The fork of a toy loader tilts on this piece, which sits between two plastic ears and turns with the fork. One per toy, 20,000 a year.

From its middle, along the hinge axis:
- The ears' inner faces lie at ±7.5. They have 3.2 mm holes on the axis.
- An M3 screw comes in through each ear, ends 2.6 from the middle and squeezes the ear against this piece with 125 N. That friction holds the fork's pose.
- The ears creep, so keep the pressure on them under 6 MPa.
- In front, two flat steel brackets overlap its ends from ±6.1 outward, 4.2 from the axis. They must stop it turning relative to the fork.
- Behind, the ears' body begins 4.2 from the axis.
- Dry indoor use, touched by hand.

The end faces do the braking, so I size them first. A 6.5 mm round with a 3.2 mm mouth has about 25 mm² at each end, and 125 N on that is 5 MPa. The round also clears the body behind by nearly 1 mm.

A plain round would turn under the brackets. One side is therefore raised to a flat 4.2 mm from the axis and 3.4 wide between its rounded corners, on which both brackets lie.

It is 15 mm long, to fill the gap between the ears. The M3 thread runs from end to end, so one pass of the tap serves both screws, and each has nearly 5 mm in it. Short countersinks at both ends help them start.

C10C steel, cold-formed with its core hole, gives that section without cutting. Zinc plating keeps it clean in the hand.

The model, in CadQuery:

```python
"""Fork barrel. Tapped from end to end for both clamp screws. Both tine brackets lap onto its flat, which keys it to the fork."""

import math
import cadquery as cq

M3 = 3
BARREL_D, FLAT_AT, FLAT_W, FLAT_R = 6.5, 4.2, 4.4, 0.5
BARREL_L = 15
THREAD_MOUTH = 3.2


def barrel_blank(length):
    """Axis X, flat toward +Y."""
    r, x, y = BARREL_D / 2, FLAT_W / 2 - FLAT_R, FLAT_AT - FLAT_R
    rise = math.atan2(y, x) - math.acos((r - FLAT_R) / math.hypot(x, y))
    low = (r * math.cos(rise), r * math.sin(rise))
    high = (x + FLAT_R * math.cos(rise), y + FLAT_R * math.sin(rise))
    return (
        cq.Workplane("ZY")
        .moveTo(*low)
        .threePointArc((0, -r), (-low[0], low[1]))
        .lineTo(-high[0], high[1])
        .tangentArcPoint((-x, FLAT_AT), relative=False)
        .lineTo(x, FLAT_AT)
        .tangentArcPoint(high, relative=False)
        .close()
        .extrude(length / 2, both=True)
    )


barrel = (
    barrel_blank(BARREL_L)
    .faces(">X")
    .workplane(origin=(0, 0, 0))
    .hole(M3)
)
barrel = (
    barrel.faces("<X or >X")
    .edges("%CIRCLE")
    .edges(cq.selectors.RadiusNthSelector(1))
    .chamfer((THREAD_MOUTH - M3) / 2)
)

result = barrel
```
